One screw holds a clear plastic terminal cover and must be sealable. It is turned by hand to about 0.15 N m, and sometimes needs a flat screwdriver to start it.

Measure from the cover's floor, where the head bears, z up. The floor is 1.5 mm thick with a 3.4 mm hole. An M3 steel nut is trapped below, from z = -4.2 to -6.6 mm, and the hole goes on to -9.2 mm. The head stands in a trough 24 mm wide and 6 mm deep and must not rise above it. Sealing wire, 0.8 mm thick, runs through 1.6 mm holes in the trough's end walls at z = +1.8 mm; it has to stop the screw from turning. Indoor use, 100,000 a year.

At this volume the screw is cold headed, in unleaded brass, which stands the forming, then nickel plated. The head holds about 192 mm³, equal to 13.6 diameters of 2.62 mm wire, the size that the shank's blank needs. That is too much to upset, so thicker wire is used and the shank is extruded from it first.

The head is 7 across and 5 high, with 22 knurl grooves for the fingers and a 0.8 slot for a screwdriver. A 1.6 cross hole at 1.8 lines up in height with the walls' holes. The slot is 1.2 deep and stays well above it.

The shank is 7 long, so its chamfered tip ends at -7 and full thread fills the whole nut. The thread is rolled over the last 6. Rolling leaves its pitch diameter about equal to the blank's, and M3 allows 2.655 at most (6g). A 2.7 blank would be about 0.045 too thick, and the screw could bind in its nut. The blank is therefore 2.62, which also leaves room for the nickel.

At 0.15 N m the pull is about 0.15 / (0.2 x 0.003) = 250 N. On the 19 mm² under the head that is 13 MPa, which the plastic can carry.

CAD program (CadQuery, mm):

```python
"""Cover screw. Sealing wire passes through its head and through the cover's walls."""

import cadquery as cq

SEAL_D, SEAL_RISE = 1.6, 1.8  # holes for sealing wire, above the trough's floor
KNOB_D = 7
KNOB_H = 5
KNOB_EDGE = 0.5
KNURLS, KNURL_DEPTH, DRIVE_W, DRIVE_DEPTH = 22, 0.2, 0.8, 1.2
M3 = 3
SHANK_L = 7
TIP = 0.4
THREAD_L, BLANK_D = 6, 2.62  # the thread is rolled up from the blank, to two pitches short of the head

knob = cq.Workplane("XY").circle(KNOB_D / 2).extrude(KNOB_H).edges("%CIRCLE").fillet(KNOB_EDGE)
knurl = (  # straight knurl
    cq.Workplane("XY")
    .polarArray(KNOB_D / 2, 0, 360, KNURLS)
    .polygon(4, 2 * KNURL_DEPTH)
    .extrude(KNOB_H)
)

shank = (
    cq.Workplane("XY")
    .circle(BLANK_D / 2)
    .extrude(THREAD_L - SHANK_L)
    .faces("<Z")
    .workplane()
    .circle(M3 / 2)
    .extrude(THREAD_L)
    .faces("<Z")
    .edges()
    .chamfer(TIP)
)

drive = cq.Workplane("XY", origin=(0, 0, KNOB_H - DRIVE_DEPTH)).box(
    KNOB_D, DRIVE_W, DRIVE_DEPTH, centered=(True, True, False)
)
seal = cq.Workplane("XZ", origin=(0, 0, SEAL_RISE)).circle(SEAL_D / 2).extrude(KNOB_D, both=True)

result = knob.cut(knurl).union(shank).cut(drive).cut(seal)
```
